Between the piston and the rod of a small air cylinder, a ring magnet of 11 x 6.5 x 2.5 mm must be carried so that outside switches can sense it. The piston offers a flat face and a 3.97 mm spigot, the rod a 5.94 mm end face with a 4 mm socket, and the two are screwed together through this piece; a soft ring, 9 mm in diameter, sits on the rod and needs a firm back when it stops the load with up to about 300 N. The bore around it all is 12 mm, and the yearly need is 6,000, half of them fitted without a magnet.

The material must not draw the magnet's field away, so I choose 6061-T6 aluminium, turned and drilled on the bar.

A hub 6.3 mm in diameter carries the magnet. It is 2.7 mm long, 0.2 mm more than the magnet, so the clamping force runs through the hub and never through the brittle ring.

The flange on the rod's side is 11.6 mm in diameter and 1.2 mm thick. It keeps the magnet on and backs the whole soft ring, with 0.2 mm to spare around it in the bore. The knock of 300 N reaches the piston through about 8 mm² of hub face, or 37 MPa.

The 4.1 mm bore passes the spigot, and its 0.3 mm chamfer clears the spigot's root so that the hub seats flat.

The part in CadQuery (millimetres):

```python
"""Magnet holder."""

import cadquery as cq

EDGE = 0.3  # lead-in chamfers
HOLDER_D, HOLDER_FLANGE, HUB_D, HUB_L, HOLDER_BORE = 11.6, 1.2, 6.3, 2.7, 4.1

holder = (
    cq.Workplane("XY")
    .circle(HUB_D / 2)
    .extrude(HUB_L)
    .faces(">Z")
    .workplane()
    .circle(HOLDER_D / 2)
    .extrude(HOLDER_FLANGE)
    .faces("<Z")
    .edges()
    .chamfer(EDGE)
    # the countersink clears the root of the piston's spigot
    .faces("<Z")
    .workplane()
    .cskHole(HOLDER_BORE, HOLDER_BORE + 2 * EDGE, 90)
)

result = holder
```
